Motor leads, a 12 mm bundle, lie coiled in a drum behind a robot's fork, and wind and unwind as the fork turns ±165°. We need a cover that keeps the coil in and lets the bundle out without a sharp bend.

The datum is the fork's flat front face, round a 120 mm bore. Two M6 threads lie 66 mm from the axis, opposite each other. One takes a screw and the other a hexagon post. The bundle is tied to the post, 54 mm from the axis and 14 mm ahead of the face. The cover turns with the fork. A fixed tube passes through the middle and reaches 35.8 mm from the axis.

The leads are already in place when the cover goes on. Only their pull loads it. One per robot, 400 a year.

The leads flex at the exit on every move, so the exit decides the shape. It is a bell mouth, 53 mm from the axis and so in line with the tie. It narrows on a 30 mm radius to about 14 mm, and starts 16 mm behind the face. On the post's side the bell breaks out of its boss, which ends 59 mm from the axis, and the fork's sharp bore edge stands up to 0.8 mm inside it, where the leads can rub. The bell stays where it is, as 1 mm further in its front edge would press on the tied bundle. Instead, the fork's designer is asked to round that edge to 1 mm. The rounding meets the face 61 mm from the axis, just outside the bell, and leaves the leads a curve to run over. It is made before the leads go in, so that no chips fall among them. The fork's model still lacks this rounding.

Since the leads are there first, an 8 mm slit joins the bell to the centre hole, and they are slipped in one after another. The slit points away from their pull, and the tied 12 mm bundle does not come back through it.

The rest is a 4 mm disc, 146 mm across, with a 2 mm step that enters the fork's bore. The 75 mm centre hole clears the fixed tube by 1.7 mm. The screw and the post locate and clamp the disc at opposite edges.

Sintered PA12 gives the bell and its slit without tooling, and tumbling smooths the surface that the leads rub on.

The part in FreeCAD (millimetres):

```python
"""Spiral cover."""

import math
import FreeCAD as App
import Part
from FreeCAD import Vector

CLEARANCE = {3: 3.4, 4: 4.5, 5: 5.5, 6: 6.6, 8: 9, 10: 11}  # ISO 273, medium

LINER_D = 72
SNAP_MOUTH = 8
SPIRAL_COVER_T = 4
ROOT_BORE = 120
SPIRAL_EXIT = 53
BELL_D, BELL_R, BELL_Z, BELL_BOSS, BELL_SLIT = 14, 30, (-16, 7), 44, 215  # the leads leave the drum by a bell mouth, slit away from their pull
FORK_POST_R = 66
Z_DIR = Vector(0, 0, 1)


def spin(section):
    """Revolves a section of radii and heights about z."""
    points = [Vector(r, 0, z) for r, z in section]
    face = Part.Face(Part.makePolygon(points + points[:1]))
    return face.revolve(Vector(0, 0, 0), Z_DIR, 360)


bore, seat = LINER_D / 2 + 1.5, ROOT_BORE / 2 - 1
bell, (mouth, throat) = Vector(SPIRAL_EXIT, 0, 0), BELL_Z
rim = FORK_POST_R + 7

boss = spin([(bore, mouth + 1), (bore + 1, mouth), (seat - 1, mouth), (seat, mouth + 1), (seat, 0), (bore, 0)])
boss = boss.common(Part.makeCylinder(BELL_BOSS / 2, -mouth, bell + Vector(0, 0, mouth)))

plate = spin([
    (bore, -1), (bore + 1, -2), (seat - 1, -2), (seat, -1), (seat, 0), (rim, 0),
    (rim, SPIRAL_COVER_T - 1), (rim - 1, SPIRAL_COVER_T), (bore + 1, SPIRAL_COVER_T), (bore, SPIRAL_COVER_T - 1),
])
cover = plate.fuse(boss).removeSplitter()

# bell mouth
depth = throat - mouth + 1
sweep = math.asin(depth / BELL_R)
centre = bell + Vector(BELL_D / 2 + BELL_R, 0, throat)
start, middle, end = [centre - Vector(BELL_R * math.cos(a), 0, BELL_R * math.sin(a)) for a in (0, sweep / 2, sweep)]
flare = Part.Arc(start, middle, end).toShape()
sides = Part.makePolygon([end, bell + Vector(0, 0, throat - depth), bell + Vector(0, 0, throat), start])
horn = Part.Face(Part.Wire([flare] + sides.Edges)).revolve(bell, Z_DIR, 360)
cover = cover.cut(horn).removeSplitter()

# slit
slit = Part.makeBox(BELL_R, SNAP_MOUTH, SPIRAL_COVER_T - mouth, Vector(0, -SNAP_MOUTH / 2, mouth))
slit.rotate(Vector(0, 0, 0), Z_DIR, BELL_SLIT)
slit.translate(bell)
cover = cover.cut(slit).removeSplitter()

# screw holes
for x in (FORK_POST_R, -FORK_POST_R):
    cover = cover.cut(Part.makeCylinder(CLEARANCE[6] / 2, SPIRAL_COVER_T, Vector(x, 0, 0)))

result = cover.removeSplitter()
Part.show(result)
```
